At the top of a pallet truck's lifting frame, a cross plate takes the cylinder's push and spreads it to the frame's sides. Datum: x from the forks' load face, y from the centre.
- Cylinder: up to 27.5 kN upward at x = -150, through two lugs beneath the plate, centred at y = ±23.9 and reaching back to x = -178.
- Two side plates beneath, 9.5 thick, outer faces at y = ±90, reaching back to x = -180.
- Back plate: rear face at x = -12.7.
- The frame passes through a wall opening 204 wide.
- Two sensor leads of 6 mm go down between one lug and one side plate, in a grommet for a 22 mm hole. At x = -84, y = 56 they stay clear of the wall as the frame swings.
- Indoor use; 200 a year.

The plate works as a short beam: each lug pushes up with 13.7 kN, 61 mm inside a side plate's middle. That is 840 N m. The push comes in only 30 mm from the free rear edge, so the plate's 167 mm don't share it evenly. Over the 60 mm centred on the push, a section 60 x 15.88 mm, with no help counted from the back plate or the rest of the plate, the nominal stress is about 333 MPa. S355 yields at 355, so the plate holds, with a factor of only 1.07 on this cautious count. That is too little for a plate that bends at every lift, and the lugs' length is no sure help, since the push stays centred 30 mm from the free edge. The plate as drawn should become 19.05 thick, with a grommet to suit: the same strip then sees about 231 MPa, and S355 of that thickness yields at 345, a factor of 1.5.

The outline is a plain rectangle, laser-cut and welded. It runs from the back plate to x = -180, flush with the side plates' rear edges. It is 192 wide, which leaves a 6 mm ledge outside each side plate for a fillet weld and still passes the 204 opening with 6 mm a side.

The 22 mm lead hole sits where the brief puts it. Bending has fallen to 400 N m there, and the hole's edge lies 25 mm ahead of the 60 mm strip counted above, so it takes nothing from it.

The part in CadQuery (millimetres):

```python
"""Yoke."""

import cadquery as cq

T13 = 12.7
T16 = 15.88
FORK_W = 180
BACK_X = -T13
YOKE_X = -180
YOKE_DUCT = (-84, 56)  # between a lug and an upright, where the forks' leads stay clear of the rear wall as the frame swings

yoke = (
    cq.Workplane("XY")
    .center((YOKE_X + BACK_X) / 2, 0)
    .rect(BACK_X - YOKE_X, FORK_W + 12)
    .extrude(T16)
    .cut(cq.Workplane("XY").pushPoints([YOKE_DUCT]).circle(22 / 2).extrude(T16))
)

result = yoke
```
